A smooth pulley runs on the back of a car's accessory belt and turns on a ball bearing at the end of a tensioner's arm. Distances are from the belt's middle plane; "behind" is towards the arm.

1. Belt: six ribs, 21.4 mm wide, wandering 1 mm each way; 700 N, up to 40 m/s. Pulley diameter: 65 to 80 mm.
2. Bearing: 40 mm outside, 12 mm wide, from 6.4 mm in front to 5.6 mm behind. It must stay put in both directions. Its inner ring is clamped between a 23 mm shoulder on the arm, behind, and a dust shield in front. The shield does not turn; it is 37 mm across, and its edge lies 7.55 to 8.55 mm in front.
3. The arm's round skirt reaches into the pulley from behind, to 4.6 mm from the middle plane. It is 45.2 mm inside and 50 mm outside. Within it, the arm's floor lies 8.9 mm behind the middle plane.
4. Outside the skirt, a sloping rib reaches radius 30 mm at 13 mm behind; the arm's cup starts 16 mm behind. The fixed tip of the arm's pivot reaches 14.6 mm behind, and comes within 32.5 mm of the pulley's axis.
5. Road water and grit; -40 to 120 °C.
6. 100,000 a year.

Drawn steel sheet gives a stiff, thin-walled pulley with little waste at this volume. I use 2 mm DC01: drawn to a cup, reverse drawn for the hub, restruck, pierced, trimmed at the rim and zinc plated.

It is 76 mm across, so 40 m/s means about 10,000 turns a minute. The width is 28.5 mm. Bends restruck to 1 mm inside leave a flat of 24.7 mm, or 1.65 mm each side of the belt. The rim ends in a slight flare.

The hub is 43.6 mm outside and runs inside the arm's skirt with about 0.8 mm of gap, which makes a simple labyrinth against grit. Its seat is bored to 39.97 mm, a 0.03 mm press on the bearing. A lip with a 34.5 mm hole holds the outer ring from behind, and six stakes, 0.8 mm deep, hold it in front.

The part in CadQuery (millimetres):

```python
"""Pulley; z runs towards the arm from the pulley's front face, which lies 15.35 mm in front of the belt's middle plane.

BEARING_Z and PULLEY_Z are heights above a plane 2 mm in front of that face.
"""

import math

import cadquery as cq

BEARING_Z = 11
PULLEY_Z = 2
PULLEY_D, PULLEY_W, SHEET, PULLEY_BEND, FLARE_H = 76, 28.5, 2, 1, 0.8
BEARING_W = 12
DRAWN_HUB_D = 39.6
SEAT_D = 39.97
SEAT_CORNER = 0.4
LIP_D = 34.5
SEAT_STAKE, SEAT_STAKE_SPAN = 0.8, 10  # six stakes hold the outer ring against the lip


def polar(r, angle):
    return r * math.cos(math.radians(angle)), r * math.sin(math.radians(angle))


def stakes(r0, r1, span, z, height):
    """Six sectors, evenly spaced round the axis; span in degrees."""
    stake = (
        cq.Workplane("XY", origin=(0, 0, z))
        .moveTo(*polar(r0, -span / 2))
        .lineTo(*polar(r1, -span / 2))
        .threePointArc((r1, 0), polar(r1, span / 2))
        .lineTo(*polar(r0, span / 2))
        .threePointArc((r0, 0), polar(r0, -span / 2))
        .close()
        .extrude(height)
    )
    ring = cq.Workplane("XY")
    for k in range(6):
        ring = ring.add(stake.rotate((0, 0, 0), (0, 0, 1), 30 + 60 * k))
    return ring


def pulley_shell(hole_d, flange_d):
    """The drawn cup with its reverse-drawn hub, before the rim is trimmed."""
    hub, belt, lip = DRAWN_HUB_D / 2, PULLEY_D / 2, BEARING_Z + BEARING_W - 0.1 - PULLEY_Z
    flange = PULLEY_W - FLARE_H + PULLEY_BEND
    inner, outer = PULLEY_BEND, PULLEY_BEND + SHEET  # radii on the two sides of each bend
    return (
        cq.Workplane("XZ")
        # bearing side of the hub, underside and belt face
        .moveTo(hole_d / 2, lip)
        .lineTo(hub - inner, lip)
        .tangentArcPoint((inner, -inner))
        .lineTo(hub, outer)
        .tangentArcPoint((outer, -outer))
        .lineTo(belt - outer, 0)
        .tangentArcPoint((outer, outer))
        .lineTo(belt, flange - inner)
        .tangentArcPoint((inner, inner))
        .lineTo(flange_d / 2, flange)
        # back along the inside of the cup
        .lineTo(flange_d / 2, flange + SHEET)
        .lineTo(belt + inner, flange + SHEET)
        .tangentArcPoint((-outer, -outer))
        .lineTo(belt - SHEET, outer)
        .tangentArcPoint((-inner, -inner))
        .lineTo(hub + outer, SHEET)
        .tangentArcPoint((-inner, inner))
        .lineTo(hub + SHEET, lip - inner)
        .tangentArcPoint((-outer, outer))
        .lineTo(hole_d / 2, lip + SHEET)
        .close()
        .revolve(360, (0, 0, 0), (0, 1, 0))
    )


def pulley_blank():
    """A cam die trims the rim level from the side, part of the way round the flange's bend, which leaves a slight flare."""
    seat = (
        cq.Workplane("XY")
        .circle(SEAT_D / 2)
        .extrude(BEARING_Z + BEARING_W - PULLEY_Z)
        .edges(">Z")
        .fillet(SEAT_CORNER)
    )
    trim = cq.Workplane("XY", origin=(0, 0, PULLEY_W)).circle(PULLEY_D).extrude(10)
    return pulley_shell(LIP_D, PULLEY_D + 10).cut(trim).cut(seat)


pulley = pulley_blank()
for stake in stakes(
    SEAT_D / 2 - SEAT_STAKE,
    SEAT_D / 2 + SHEET / 2,
    SEAT_STAKE_SPAN,
    BEARING_Z - PULLEY_Z - SEAT_STAKE,
    SEAT_STAKE,
).vals():
    pulley = pulley.union(cq.Workplane(obj=stake))

result = pulley
```
